- Holds one end of a drive belt to the carriage and moves inward to tension it. Heights are from the belt's back, lengths from the carriage's end face.
- A toothed plate presses the belt up against this part. Two M8 screws from above, at 77.5 along and ±12.5 across, pull the plate up. The plate's lip hooks behind this part at 93.5.
- An M10 screw, head 16 mm across and 10 high, pulls it inward at 10.9 high. The head must not stand out of the end face.
- The carriage's pocket is 48 wide, 115 deep, with its roof at 21.9. Grooves in its sides, 63 across, run from 10.4 to 17.4.
- Belt force: 2.0 kN steady, up to 3.8 kN, acting 1.5 below the belt's back.
- It must slide freely but not tilt. 1,600 a year.

The screw pulls 12.4 mm above the belt's line of force, so 3.8 kN tips the part with 47 N m. Four ears, 16 mm long, sit at the two ends. With 77.5 mm between their centres, the grooves see about 610 N. The ears are milled to 0.1 mm of play a side, and the cast flanks stand 0.4 mm clear.

Between them the part is a trough, 40 mm wide inside, with walls of 3.6 mm and a floor of 4.9 mm. The M8 heads sit in it on spot faces. A solid bridge, 22 mm long, takes the M10 head in a counterbore 14 mm deep and leaves 8 mm under it.

Milling that trough and the ears from solid would waste most of the block. I cast it in stainless 420 and machine only the ears, the underside, the end that meets the plate's lip, and the screw holes with their seats. Tempering to 30 HRC gives it strength.

The model, in OpenSCAD:

```openscad
/*
Clamp body.

X, also called v, counts inward from the carriage's end face. Z counts from the underside of the whole axis: the belt's back lies at BELT_BACK_Z, 74.1.
*/

$fn = 96;
eps = 0.01;

PITCH = 8;
TEETH = 26;
BELT_T = 5.6;
TOOTH_H = 3.4;
CORD_DEPTH = 0.69;
PITCH_R = PITCH * TEETH / (2 * PI);
PULLEY_R = PITCH_R - CORD_DEPTH;
AXLE_Z = 39.5;
BELT_GAP = 21 * PITCH;  // between its two ends, under the slide
BELT_LAND_Z = AXLE_Z + PULLEY_R;
BELT_BACK_Z = BELT_LAND_Z + BELT_T - TOOTH_H;
EDGE_BREAK = 0.5;
SLIDE_L = 304;
POCKET_W = 48;
POCKET_TOP = 96;
EAR_SLOT_W = 63;
EAR_SLOT_Z = 84.5;
EAR_SLOT_H = 7;
// the milled ears guide it, the cast faces stand clear
CLAMP_PLAY = 0.4;
EAR_PLAY = 0.1;
EAR_L = 16;
CLAMP_TOP = POCKET_TOP - CLAMP_PLAY;
CLAMP_CHAMFER = 0.8;
BELT_END_V = (SLIDE_L - BELT_GAP) / 2;
HEEL_V = BELT_END_V + 1.5;  // the plate's heel stands behind the belt's end
HEEL_L = 24;
CLAMP_L = HEEL_V + HEEL_L;
BRIDGE_L = 22;
TROUGH_W = 40;
TROUGH_Z = 79;
TROUGH_R = 1.5;
CLAMP_SCREW_V = HEEL_V + 8;
CLAMP_SCREW_Y = 12.5;
CLAMP_SCREW_HOLE_D = 9;  // clears M8
SPOT_FACE_D = 14;
SPOT_FACE = 0.4;
TENSION_Z = 85;
TENSION_SINK_D = 19;
TENSION_SINK = 14;
TENSION_HOLE_D = 11;  // clears M10
SIDES = [-1, 1];


// The room of a stepped hole, mouth at the origin, going up: steps are
// [diameter, depth from the mouth], sink the countersink's diameter.
module drilled(steps, sink = 0) {
    top = sink > 0 ? (sink - steps[0][0]) / 2 : -eps;
    last = len(steps) - 1;
    rotate_extrude()
        polygon([
            [0, -eps],
            if (sink > 0) each [[sink / 2, -eps], [sink / 2, 0]],
            for (i = [0 : last]) each [
                [steps[i][0] / 2, i == 0 ? top : steps[i - 1][1]],
                [steps[i][0] / 2, steps[i][1]]
            ],
            [0, steps[last][1]]
        ]);
}

// A ball with a point on each axis, so that it touches its box.
module ball(r) {
    rotate_extrude()
        intersection() {
            circle(r);
            translate([0, -r]) square([r, 2 * r]);
        }
}

// A box from the origin, all its edges rounded by r.
module rounded_box(size, r) {
    hull()
        for (x = [r, size[0] - r], y = [r, size[1] - r], z = [r, size[2] - r])
            translate([x, y, z]) ball(r);
}

// A trough with a bridge for the tension screw, and four ears. X is v.
module clamp_casting() {
    side = POCKET_W / 2 - CLAMP_PLAY;
    ear = EAR_SLOT_W / 2 - EAR_PLAY;
    low = EAR_SLOT_Z + EAR_PLAY;
    high = EAR_SLOT_Z + EAR_SLOT_H - EAR_PLAY;

    difference() {
        union() {
            rotate([90, 0, 90])
                linear_extrude(CLAMP_L)
                    polygon([
                        [-side, BELT_BACK_Z],
                        [side, BELT_BACK_Z],
                        [side, CLAMP_TOP - CLAMP_CHAMFER],
                        [side - CLAMP_CHAMFER, CLAMP_TOP],
                        [-side + CLAMP_CHAMFER, CLAMP_TOP],
                        [-side, CLAMP_TOP - CLAMP_CHAMFER]
                    ]);
            for (v = [0, CLAMP_L - EAR_L])
                translate([v, -ear, low])
                    cube([EAR_L, 2 * ear, high - low]);
        }
        translate([BRIDGE_L, -TROUGH_W / 2, TROUGH_Z])
            rounded_box([CLAMP_L, TROUGH_W, CLAMP_TOP], TROUGH_R);
    }
}


difference() {
    clamp_casting();

    translate([0, 0, TENSION_Z])
        rotate([0, 90, 0])
            drilled([[TENSION_SINK_D, TENSION_SINK], [TENSION_HOLE_D, BRIDGE_L + TROUGH_R]],
                    sink = TENSION_SINK_D + 2 * EDGE_BREAK);

    for (j = SIDES)
        translate([CLAMP_SCREW_V, j * CLAMP_SCREW_Y, CLAMP_TOP])
            rotate([180, 0, 0])
                drilled([[SPOT_FACE_D, CLAMP_TOP - TROUGH_Z + SPOT_FACE],
                         [CLAMP_SCREW_HOLE_D, CLAMP_TOP - BELT_BACK_Z + eps]]);
}
```
